Three of these make up a small motor's commutator, so we need 900,000 a year. Each one takes current from two carbon brushes in turn, up to 0.43 A, and passes it to the coil ends soldered on it. Heights start at the floor of the grooves in the insulating hub on which it sits.

The hub's barrel has a radius of 1.8 mm, with ribs 0.3 mm wide every 120 degrees. Midway between ribs a groove 1.2 mm wide and 0.4 mm deep runs outward. The carbons bear from 2.1 to 3.9 mm, on a track 4.4 mm across that is skimmed after assembly.

A fibre ring of 4.35 mm bore grips the outside from 0.7 to 1.5 mm. A collar of 4.4 mm bore holds it from 4.3 to 4.8 mm. A ring varistor, 6.7 mm inside and 10.7 mm outside, lies at 0.4 mm and is soldered on too; the coil ends need room beyond it.

Copper conducts well, solders readily and forms to a tight curve. The segment is blanked as a T from 0.4 mm strip, then its head is curved to the barrel and its leg turned outward. The barrel and the track fix that thickness.

The curved part spans 106 degrees. That leaves 14 degrees between neighbours, or 0.54 mm at the track, enough for the rib with air on both sides. It is 4.8 mm long overall, so the ring and the collar each have their own land and the carbons run clear between them, by 0.6 and 0.4 mm.

The leg is 1 mm wide and lies in the hub's groove, which sets the segment's angle. It reaches a radius of 6 mm, 0.65 mm past the varistor, where the coil ends are soldered. The bend has an inside radius of 0.3 mm and is finished at 0.7 mm, just where the ring begins.

The part in build123d (millimetres):

```python
"""Segment. A third of the commutator, with a leg for the coil ends."""

import math
from build123d import *

def polar(radius, angle, centre=(0, 0)):
    return (centre[0] + radius * math.cos(math.radians(angle)), centre[1] + radius * math.sin(math.radians(angle)))


def level(z):
    return Plane.XY.offset(z)


COMMUTATOR_D, SEGMENT_T, SEGMENT_ANGLE, SEGMENT_BEND_R = 4.4, 0.4, 106, 0.3
LEG_W, LEG_R, LEG_Z, SEGMENT_END_Z = 1, 6, 14, 18.8


def sector(inner, outer, start, end):
    middle = (start + end) / 2
    with BuildSketch(mode=Mode.PRIVATE) as shape:
        with BuildLine():
            ThreePointArc(polar(outer, start), polar(outer, middle), polar(outer, end))
            Line(polar(outer, end), polar(inner, end))
            ThreePointArc(polar(inner, end), polar(inner, middle), polar(inner, start))
            Line(polar(inner, start), polar(outer, start))
        make_face()
    return shape.sketch


def segment_section(leg_r=LEG_R, length=SEGMENT_END_Z - LEG_Z):
    inner, outer = COMMUTATOR_D / 2 - SEGMENT_T, COMMUTATOR_D / 2
    with BuildSketch(mode=Mode.PRIVATE) as section:
        Polygon((inner, 0), (leg_r, 0), (leg_r, SEGMENT_T), (outer, SEGMENT_T), (outer, length), (inner, length), align=None)
        fillet(section.vertices().sort_by_distance((outer, SEGMENT_T, 0))[0], SEGMENT_BEND_R)
        fillet(section.vertices().sort_by_distance((inner, 0, 0))[0], SEGMENT_BEND_R + SEGMENT_T)
    return Plane.XZ * section.sketch


bend_top = SEGMENT_T + SEGMENT_BEND_R
with BuildPart() as segment:
    revolve(segment_section(), Axis.Z)
    with BuildSketch():
        Rectangle(LEG_R, LEG_W, align=(Align.MIN, Align.CENTER))
    extrude(amount=bend_top, mode=Mode.INTERSECT)
    extrude(level(bend_top) * sector(COMMUTATOR_D / 2 - SEGMENT_T, COMMUTATOR_D / 2, -SEGMENT_ANGLE / 2, SEGMENT_ANGLE / 2),
            SEGMENT_END_Z - LEG_Z - bend_top, dir=(0, 0, 1))

result = segment.part
```
